This part closes the cable opening at the rear of a robot's base and carries its connections. Datum: the opening's centre; x to the right seen from outside, y up, in mm.

- Opening 270 x 112. Seat 328 wide, ending 81 above the datum. M6 threads at (±148, ±68) and (0, ±68).
- Three sockets at x = -110, -55 and 0: inserts 34 x 78 pass through, M4 screws at ±16, ±51.5 from each centre.
- Battery box at x = 88: M4 screws at y = ±50, an 11 mm lead spout at (60, 0).
- Inside, a circuit board on M3 standoffs at (88 ±33, ±43).
- Air union M16 x 1.5 at (37, 36); M6 earth screw at (38, -40).
- Nuts can't be reached behind it.
- Plugging in pushes with 200 N.
- Dust and splashes. 400 a year.

With no access for nuts, everything screws into the panel itself, and that sets its thickness. At 6 mm the M6 earth screw has a full diameter of thread and the M16 x 1.5 air union has four turns. Mild steel S235 takes these threads and carries the earth connection.

The blank is 320 x 160 mm with 8 mm corners, so it overlaps the opening by about 25 mm all round and stays on the seat. Six 6.6 mm holes take its own screws. The two in the middle hold the long edges down against splashes.

The sockets' windows are 35 x 82 mm, which leaves 0.5 mm at each side of an insert. Between two windows stands a 20 mm strip. A 200 N push over the 112 mm opening gives it 200 x 112 / 4 / 120 mm³ = 47 MPa.

The outline, windows and plain holes are laser-cut. The threaded holes are drilled and tapped in a jig, the edges broken, and the panel painted, with the seats of the earth screw and the standoffs masked.

The model, in OpenSCAD:

```openscad
// Connector panel.

$fn = 96;

PANEL_W = 320;
PANEL_H = 160;
PANEL_T = 6;

function grid(wide, high) = [[wide / 2, high / 2], [-wide / 2, high / 2], [-wide / 2, -high / 2], [wide / 2, -high / 2]];

CLEARANCE_6 = 6.6;
OUTLET_THREAD = 16;
PANEL_SOCKETS = [-110, -55, 0];
SOCKET_HOLES = grid(32, 103);
AIR_INLET = [37, 36];
BATTERY_U = 88;
BATTERY_LEADS = -28;
BOARD_HOLES = grid(66, 86);
EARTH_SPOT = [38, -40];

PANEL_SCREWS = [each grid(PANEL_W - 24, PANEL_H - 24), [0, PANEL_H / 2 - 12], [0, 12 - PANEL_H / 2]];
SOCKET_SCREWS = [for (u = PANEL_SOCKETS, hole = SOCKET_HOLES) [u, 0] + hole];
BATTERY_SCREWS = [[BATTERY_U, 50], [BATTERY_U, -50]];

module rectangle_rounded(wide, high, radius) {
    offset(r = radius)
        square([wide - 2 * radius, high - 2 * radius], center = true);
}

module holes(d, spots) {
    for (spot = spots)
        translate(spot)
            circle(d = d);
}

module panel_outline() {
    difference() {
        rectangle_rounded(PANEL_W, PANEL_H, 8);
        holes(12, [[BATTERY_U + BATTERY_LEADS, 0]]);
        holes(CLEARANCE_6, PANEL_SCREWS);
        for (u = PANEL_SOCKETS)
            translate([u, 0])
                rectangle_rounded(35, 82, 3);
    }
}

module panel_threads() {
    holes(6, [EARTH_SPOT]);
    holes(4, concat(SOCKET_SCREWS, BATTERY_SCREWS));
    holes(3, [for (hole = BOARD_HOLES) [BATTERY_U, 0] + hole]);
    holes(OUTLET_THREAD, [AIR_INLET]);
}

linear_extrude(PANEL_T)
    difference() {
        panel_outline();
        panel_threads();
    }
```
